- Job: one side of the frame under a 600 mm ventilated floor panel. It carries the deck's border between two corner feet.
- Datum: underside of the deck, at the middle of this side.
- Above: a 5 mm steel deck, solid for 33.8 mm from the frame's inner face outward.
- Ends: two steel feet, 518.2 mm clear apart at the datum. Their faces close in toward each other by 8 degrees from vertical going down, with flats 24 mm wide.
- Inner side, on two of the four sides: five joists butt square on, 25 mm wide and reaching 20 mm below the datum.
- Below: pedestal heads and stringers at 32.9 mm, not to be touched.
- Load: 3 kN at mid-length without yield, and 6 kN without collapse, with the feet bearing 284 mm either side.
- The joined frame is washed, then baked in a paint oven.
- Quantity: 12,000 a year.

With the feet bearing 284 mm away, 3 kN at the middle gives 426 N·m, which would bring a 30 x 20 x 1.8 mm tube in S355 steel to its yield. With the deck's border welded on as top flange it sees about 235 MPa, and the pair's plastic moment, about 1,000 N·m, exceeds the 852 from 6 kN.

A height of 30 mm leaves 2.9 mm above the heads. It also puts the joists' undersides on the flat of the side. The 20 mm width fits the feet's flats. The wall is over a third of the deck's thickness, so the two can be welded.

The tube is sawn with an 8 degree bevel at each end: 517.9 mm long at the top and 509.5 at the bottom. That leaves 0.15 mm at each end for the saw's scatter. Two 5 mm holes in the underside, 440 mm apart, vent the welding and drain the wash.

The part in CadQuery (millimetres):

```python
"""Edge tube. One side of the frame, its ends bevelled to the lean of the feet."""

from math import cos, radians, tan
import cadquery as cq

MODULE = 600
PANEL = MODULE - 0.4  # play to the neighbours, for cutting tolerance and paint
FOOT = 40
LEAN = 8
FOOT_ROOM = FOOT / cos(radians(LEAN)) + 0.3  # in plan, where the slanted cut is a little out of square
FOOT_PITCH = PANEL - FOOT_ROOM  # under the sheet
EDGE_W, EDGE_H = 20, 30
WALL = 1.8  # a third of the sheet at least, for the welds; outer corner radius is twice the wall
WELD_GAP = 0.15  # at each end of a tube, for the saw's scatter
EDGE_L = FOOT_PITCH - FOOT_ROOM - 2 * WELD_GAP  # along its top
VENT_D, VENT_PITCH = 5, 440  # two in each underside vent the welds and drain the wash


def vented_tube(length, width, height):
    """Rectangular tube along x, about its own axis."""
    bore = (
        cq.Workplane("XY")
        .box(length, width - 2 * WALL, height - 2 * WALL)
        .edges("|X")
        .fillet(WALL)
    )
    vents = (
        cq.Workplane("XY", origin=(0, 0, -height / 2))
        .rarray(VENT_PITCH, 1, 2, 1)
        .circle(VENT_D / 2)
        .extrude(WALL)
    )
    return (
        cq.Workplane("XY")
        .box(length, width, height)
        .edges("|X")
        .fillet(2 * WALL)
        .cut(bore)
        .cut(vents)
    )


top = EDGE_L / 2
bottom = top - EDGE_H * tan(radians(LEAN))
bevels = (
    cq.Workplane("XZ")
    .polyline([
        (-bottom, -EDGE_H / 2),
        (bottom, -EDGE_H / 2),
        (top, EDGE_H / 2),
        (-top, EDGE_H / 2),
    ])
    .close()
    .extrude(EDGE_W, both=True)
)

result = vented_tube(EDGE_L, EDGE_W, EDGE_H).intersect(bevels)
```
